- This wheel turns the lead screw of a micro linear servo, driven by a 10-tooth pinion at 3.6 : 1.
- Pinion: module 0.165, 20°, profile shift +0.4, tip 2.12 mm, root 1.3 mm. Centres 3.8 mm, and 3.77 to 3.88 mm with play.
- Distances are from the outer face of the frame's end wall, outward. The pinion's teeth span 0 to 1.9 mm.
- The screw has a knurled seat, 0.92 mm over its crests, from 0.6 to 1.4 mm. A shoulder at 1.4 mm drops to a 0.65 mm tip. Inward of the seat it widens to 0.97 mm at 0.4 mm.
- The nylon wall can grow outward by about 0.2 mm with damp and warmth, and mustn't rub.
- Up to 0.7 mN·m, either way; 13,000 rpm.
- 100,000 a year.

Ten pinion teeth at 3.6 : 1 call for 36 here. The profile is shifted in by 0.6 to fit the 3.8 mm centres, and the teeth are long, from a 5.36 mm root to a 6.2 mm tip, to keep contact when play opens the centres. The tip clears the pinion's root by 0.05 mm.

It is moulded in PA6. The toothed rim is 0.75 mm wide; the load is only 0.7 / 2.97 = 0.24 N at the pitch circle. A 2.0 mm hub brings the length to 1.2 mm, for more grip on the screw.

The bore is 0.83 mm, so the knurl's crests bite in by 0.045 mm a side. It is 1.0 mm deep and stops on the screw's shoulder, with a 0.7 mm hole beyond for the tip. That sets the hub 0.4 mm from the wall, twice the growth to allow for. A 1.15 mm countersink clears the wider part of the screw.

The model, in build123d:

```python
"""Gear. Z = 0 is its outer face, 1.6 mm out from the frame's end wall, and Z runs inward to the wall."""

from math import acos, cos, pi, radians, sin, tan
from build123d import *

DRAFT = 1
MODULE, PRESSURE_ANGLE, ROOT_R = 0.165, 20, 0.05
GEAR_TEETH = 36
GEAR_SHIFT = -0.6
GEAR_D = 6.2
GEAR_ROOT_D = 5.36
GEAR_W = 0.75
HUB_D, HUB_L = 2.0, 1.2  # stays clear of the frame, which grows with damp and warmth
GEAR_HOLE_D = 0.7
GEAR_BORE, GEAR_BORE_L, GEAR_LEAD_IN = 0.83, 1.0, 1.15  # pressed on the screw's knurl


def toothed(teeth, shift, tip_d, root_d, first):
    """An involute wheel's outline, with a tooth at the angle first."""
    pitch_r, alpha = MODULE * teeth / 2, radians(PRESSURE_ANGLE)
    base_r, root_r, tip_r = pitch_r * cos(alpha), root_d / 2, tip_d / 2
    at_base = (pi / 2 + 2 * shift * tan(alpha)) / teeth + tan(alpha) - alpha

    def flank(r, side):
        roll = acos(min(base_r / r, 1))
        angle = side * (at_base - tan(roll) + roll)
        return r * cos(angle), r * sin(angle)

    radii = [root_r - 0.02 + (tip_r - root_r + 0.02) * k / 6 for k in range(7)]
    with BuildSketch() as tooth:
        with BuildLine():
            for side in (-1, 1):
                Spline(*[flank(r, side) for r in radii])
            ThreePointArc(flank(tip_r, -1), (tip_r, 0), flank(tip_r, 1))
            Line(flank(radii[0], -1), flank(radii[0], 1))
        make_face()
    with BuildSketch() as outline:
        Circle(root_r)
        with PolarLocations(0, teeth, first):
            add(tooth.sketch)
        fillet(outline.vertices().filter_by(lambda v: Vector(v).length < root_r + 0.001), ROOT_R)
    return outline.sketch


with BuildPart() as gear:
    extrude(toothed(GEAR_TEETH, GEAR_SHIFT, GEAR_D, GEAR_ROOT_D, 180 / GEAR_TEETH), GEAR_W, dir=(0, 0, 1))
    with BuildSketch(Plane.XY.offset(GEAR_W)):
        Circle(HUB_D / 2)
    extrude(amount=HUB_L - GEAR_W, taper=DRAFT)
    with Locations((0, 0, HUB_L)):
        CounterSinkHole(GEAR_BORE / 2, GEAR_LEAD_IN / 2, GEAR_BORE_L, 60)
    Hole(GEAR_HOLE_D / 2)

result = gear.part
```
